- Lid of the box that holds a drone's motor controller, which is potted. The motor stands on it.
- Datum: the motor's axis, with heights from the arm's axis below.
- The box's rim is at z = 46 and spans x = -84 to 48 and y = ±27. It has M3 threads at (-53, ±21).
- Motor foot: flat, a 70 mm disc cut to 52 mm across y, centred, at z = 49. A notch 17.4 mm wide, from x = 19.3 outward, leaves room for the motor leads and their grommet. Its four M4 screws at (±20, ±20) pass through the lid into the arm's clamp.
- Motor leads rise at x = 28 through a grommet for a 15 mm hole and a 3 mm plate.
- A capacitor, 13 mm in diameter and 25 mm long, lies across the box at x = -72 and reaches z = 54.
- The motor's outer ring, 52 mm in radius, spins from z = 52 upward and draws in air from below.
- 212 N of thrust and 7.6 N·m pass through the joint.
- 6,000 a year, in spray and dust.

The lid is squeezed between motor and box, so it must not creep under the screws. That rules out plastic for me, and a die casting in A380 also gives the raised part in the same shot.

The plate is 3 mm thick, from the rim at 46 mm to the motor foot at 49 mm. The capacitor stands 8 mm above the rim, so a hump rises to z = 60 over it, 33 mm wide, with 2 mm side walls and about 3.5 mm of air above the capacitor.

The hump's motor side slopes back 11.7 mm. At z = 52, where the spinning ring begins, it is 8 mm clear, and air can still reach the motor there.

The holes are cast with 3° of draft, 4.5 mm for the motor screws and 3.4 mm for the lid's own two, so no drilling is needed. Powder coating protects it from spray. Under the screws it would creep as plastic does, so the motor's seat, the spots under the heads of the lid's own two screws and the lid's flat underside are masked and keep only the conversion coat. The joint has no gasket, so some spray can creep into the box; the controller's potting keeps it off the circuits.

The model, in build123d:

```python
"""Controller cover. The motor stands on it; the hump takes the capacitor."""

from math import radians, tan
from typing import NamedTuple
from build123d import *

SIDES = (1, -1)
DRAFT = 1
POD_X = (-84, 48)
POD_W = 54
POD_TOP = 46
COVER_T = 3
HUMP_X, HUMP_W, HUMP_TOP, HUMP_RAMP = (-83, -55), 33, 60, 11
POD_BOLT, COVER_SCREW = 20, (-53, 21)
PHASE_HOLE_X = 28
PHASE_HOLE_D = 15
BASE_Z = POD_TOP + COVER_T
BASE_T = 4
STATOR_Z = BASE_Z + BASE_T
VALVE_THREAD = 20
UP, DOWN = (0, 0, 1), (0, 0, -1)


def four(x, y):
    return [(a * x, b * y) for a in SIDES for b in SIDES]


PITCHES = {3: 0.5, 4: 0.7, 5: 0.8, 6: 1, 8: 1.25, VALVE_THREAD: 1.5}


class Drilling(NamedTuple):
    at: tuple
    along: tuple
    d: float
    depth: float
    kind: str = "drilled"  # or tapped, reamed
    blind: bool = False

    @property
    def pilot(self):
        """The hole that is drilled for the tap or the reamer."""
        less, deeper = (PITCHES[self.d], 2 * PITCHES[self.d]) if self.kind == "tapped" else (0.2, 0.5) if self.kind == "reamed" else (0, 0)
        return Drilling(self.at, self.along, round(self.d - less, 2), self.depth + deeper)

    @property
    def seat(self):
        """Where the head of a screw in this hole bears."""
        return Plane(self.at, z_dir=-Vector(self.along)).location

    def placed(self, place):
        at = (place * Pos(self.at)).position
        return self._replace(at=tuple(at), along=tuple((place * Pos(Vector(self.at) + Vector(self.along))).position - at))


HOUSING_HOLES = [Drilling((COVER_SCREW[0], s * COVER_SCREW[1], POD_TOP), DOWN, 3, 8, "tapped", True) for s in SIDES]
BASE_HOLES = [Drilling((x, y, STATOR_Z), DOWN, 4.5, BASE_T + 3) for x, y in four(POD_BOLT, POD_BOLT)]


def box_corners(x0, x1, y0, y1):
    return [(x0, y0), (x1, y0), (x1, y1), (x0, y1)]


def outline(points, inset=0, radius=0):
    """A polygon, moved inward and with its corners rounded."""
    corners = [Vector(p) for p in points]
    if sum(a.cross(b).Z for a, b in zip(corners, [*corners[1:], corners[0]])) < 0:
        corners.reverse()
    normals = [Vector(UP).cross(b - a).normalized() for a, b in zip(corners, [*corners[1:], corners[0]])]
    face = Face(Wire.make_polygon([p + (m + n) * (inset / (1 + m.dot(n))) for p, m, n in zip(corners, [normals[-1], *normals], normals)]))
    return face.fillet_2d(radius, face.vertices()) if radius else face


def drafted(points, z0, z1, inset=0, radius=0, draft=DRAFT, on=Plane.XY):
    """The two sections of a prism that narrows from z0 toward z1."""
    return [on.offset(z) * outline(points, inset + abs(z - z0) * tan(radians(draft)), radius) for z in (z0, z1)]


def post(x, y, z0, z1, d, draft=DRAFT):
    """A boss or core pin, d across at its tip z1 and thicker toward z0."""
    return Solid.make_cone(d / 2 + abs(z1 - z0) * tan(radians(draft)), d / 2, abs(z1 - z0), Plane((x, y, z0), z_dir=(0, 0, z1 - z0)))


POD_PLAN = box_corners(*POD_X, -POD_W / 2, POD_W / 2)


def hump(wall=0):
    """The two sections of the cover's hump, which slopes toward the motor."""
    foot, top = [box_corners(HUMP_X[0], x - wall / 4, -HUMP_W / 2, HUMP_W / 2) for x in (HUMP_X[1], HUMP_X[1] - HUMP_RAMP + 0.8 * wall)]
    return [Plane.XY.offset(POD_TOP) * outline(foot, wall, 4 - wall), Plane.XY.offset(HUMP_TOP - 1.25 * wall) * outline(top, wall + 0.7, 4 - wall)]


with BuildPart() as cover:
    loft(hump(), ruled=True)
    fillet(cover.edges().group_by(Axis.Z)[-1], 2.5)
    loft(drafted(POD_PLAN, POD_TOP, BASE_Z, radius=5, draft=2), ruled=True)
    loft(hump(2), ruled=True, mode=Mode.SUBTRACT)
    holes = [(PHASE_HOLE_X, 0, PHASE_HOLE_D), *[(*h.at[:2], h.d) for h in BASE_HOLES], *[(*h.at[:2], 3.4) for h in HOUSING_HOLES]]
    add([post(x, y, POD_TOP, BASE_Z, d, 3) for x, y, d in holes], mode=Mode.SUBTRACT)

result = cover.part
```
